The 30 L tank of a spraying drone needs a screw cap, 500 a year. Zero is the top of the neck, on its axis.

The neck is 132 mm outside with a coarse trapezoidal thread: 8 mm pitch, grooves 2 mm deep with a 3.6 mm floor and 30° between flanks, starting 7 mm down. A closed-cell gasket, 3 mm thick and 129.4 mm outside, lies on the top edge and should be squeezed to 2 mm. Inside it lies the flange of a strainer, 117.5 mm across, which stands 1.6 mm above the top edge. The tank's roof is 40 mm below the top of the neck, and a collar 135 mm across rises from it to 24 mm below the top. Behind, the battery is lifted out past the shut cap, its face 88 mm from the axis.

People open it with wet gloves. Pumps draw up to 10 L/min, so air must get in without liquid getting out; a 16 mm umbrella valve with a 6 mm stem is available. Pesticide and fertiliser wet it inside and out. We can only afford plain two-part tools.

PP resists the chemicals and moulds cheaply. A moulded internal thread would need a core that unscrews, so the cap is moulded with a plain bore and the thread is turned afterwards. At 500 a year that costs less.

The cap has two skirts. The inner one carries the thread with 0.3 mm of play on the radius, and ends 21 mm down, 3 mm above the collar. The outer one is for the hand: 168 mm across, with eight shallow flutes, 4.9 mm deep, that a wet glove can hold. That leaves 4 mm to the battery. It ends 33 mm down, 7 mm above the tank's roof. Roof and outer skirt are 2.5 mm thick, and the flutes are drafted for a straight pull.

The roof's inner face lies 2 mm above the neck when shut. The hand sets this squeeze, 45° past the first touch of the gasket, for the thread has no stop there; turned further, the roof meets the strainer's flange 0.4 mm lower. A raised rim round the top stiffens it. In the middle are a 6 mm hole for the valve's stem and six 2 mm air holes that its umbrella covers from below.

The part in build123d (millimetres):

```python
"""Filler cap."""

import math
from build123d import *

NECK_D = 132
NECK_TOP = 802
NECK_PITCH, NECK_FORM, NECK_PLAY, NECK_THREAD = 8, (2, 3.6, 30), 0.3, (-7, -21)  # a coarse trapezoidal thread: its groove's depth, floor and angle; where the cap's part of it lies
BOSS_TOP = 778
CAP_D, CAP_LOW, CAP_WALL, CAP_SEAL = 168, 769, 2.5, 2
CAP_FLUTES, CAP_FLUTE, CAP_RIM = 8, (90, 6), (130, 142, 152, 3)  # a flute's diameter and depth at the wide end of its cutter, just above the cap; the rim round the dished top: its foot, its crest and its height
Z = Vector(0, 0, 1)


def cone(at, along, d, length, draft):
    """A pin or boss that narrows along its way by its draft."""
    return Solid.make_cone(d / 2, d / 2 - length * math.tan(math.radians(draft)), length, Plane(Vector(at), z_dir=Vector(along)))


def turned(profile, about_x=False):
    """The solid of a (radius, length) profile about z or x."""
    with BuildPart() as body:
        with BuildSketch(Plane.XZ):
            Polygon(*([(z, r) for r, z in profile] if about_x else profile), align=None)
        revolve(axis=Axis.X if about_x else Axis.Z)
    return body.part


RING_SEAT, NECK_CORE = BOSS_TOP - NECK_TOP, NECK_D / 2 - NECK_FORM[0]
RING_START = RING_SEAT - NECK_PITCH  # where the neck's groove starts on +x; the cap's ridge bears on its upper flank
CAP_START = RING_START - NECK_PITCH / 2 + 0.18


def neck_groove(floor_r, outward, start):
    """The turns of the filler's thread groove, which opens outward (1) or inward (-1) from its floor."""
    depth, floor, angle = NECK_FORM
    mouth_r, mouth = floor_r + outward * (depth + 0.5), floor + 2 * (depth + 0.5) * math.tan(math.radians(angle / 2))
    section = Face(Wire.make_polygon([(floor_r, 0, -floor / 2), (mouth_r, 0, -mouth / 2), (mouth_r, 0, mouth / 2), (floor_r, 0, floor / 2)]))
    turn = Solid.sweep(section, Wire([Edge.make_helix(NECK_PITCH, NECK_PITCH, floor_r)]), is_frenet=True)
    return [Pos(0, 0, start + k * NECK_PITCH) * turn for k in range(4)]


def cap_body(inset=0):
    """z = 0 at the top of the neck."""
    (foot, inner, outer, height), (flute, depth) = CAP_RIM, CAP_FLUTE
    top, low, r = CAP_SEAL + CAP_WALL - inset, CAP_LOW - NECK_TOP, CAP_D / 2 - inset
    rim = [(outer / 2 - 0.55 * inset, top + height), (inner / 2 + 0.25 * inset, top + height), (foot / 2 + 0.25 * inset, top)]
    with BuildPart() as body:
        add(turned([(0, low), (r, low), (r - 0.8, top - 9 + 0.7 * inset), *rim, (0, top)]))
        with PolarLocations(CAP_D / 2 - depth + flute / 2, CAP_FLUTES, start_angle=180 / CAP_FLUTES):
            add(cone((0, 0, top + height + 1), -Z, flute + 2 * inset, top + height - low + 2, 1.5), mode=Mode.SUBTRACT)
    return body.part


CAP_CORE, CAP_ROOT = NECK_CORE + NECK_PLAY, NECK_D / 2 + NECK_PLAY
CAP_RELIEF = (NECK_THREAD[0], NECK_THREAD[0] + 6)  # the thread runs out into it
CAP_INSIDE = [(CAP_ROOT, NECK_THREAD[1]), (CAP_CORE, NECK_THREAD[1] + 1.5), (CAP_CORE, CAP_RELIEF[0]), (CAP_ROOT + 0.1, CAP_RELIEF[0]), (CAP_ROOT + 0.1, CAP_RELIEF[1]),
              (CAP_CORE, CAP_RELIEF[1]), (CAP_CORE, CAP_SEAL + 1)]


def filler_cap(inside):
    with BuildPart() as cap:
        add(cap_body())
        add(cap_body(CAP_WALL), mode=Mode.SUBTRACT)
        add(turned([*inside, (CAP_ROOT + 2.3, CAP_SEAL + 2.2), (CAP_ROOT + 2.05, NECK_THREAD[1])]))
        with Locations((0, 0, CAP_SEAL + CAP_WALL)):  # the stem of the vent valve, and the air holes under its umbrella
            Hole(3, CAP_WALL + 1)
            with PolarLocations(5.6, 6):
                Hole(1, CAP_WALL + 1)
    return cap.part


with BuildPart() as cap:
    add(filler_cap(CAP_INSIDE))
    for turn in neck_groove(CAP_ROOT, -1, CAP_START):
        add(turn, mode=Mode.SUBTRACT)

result = cap.part
```
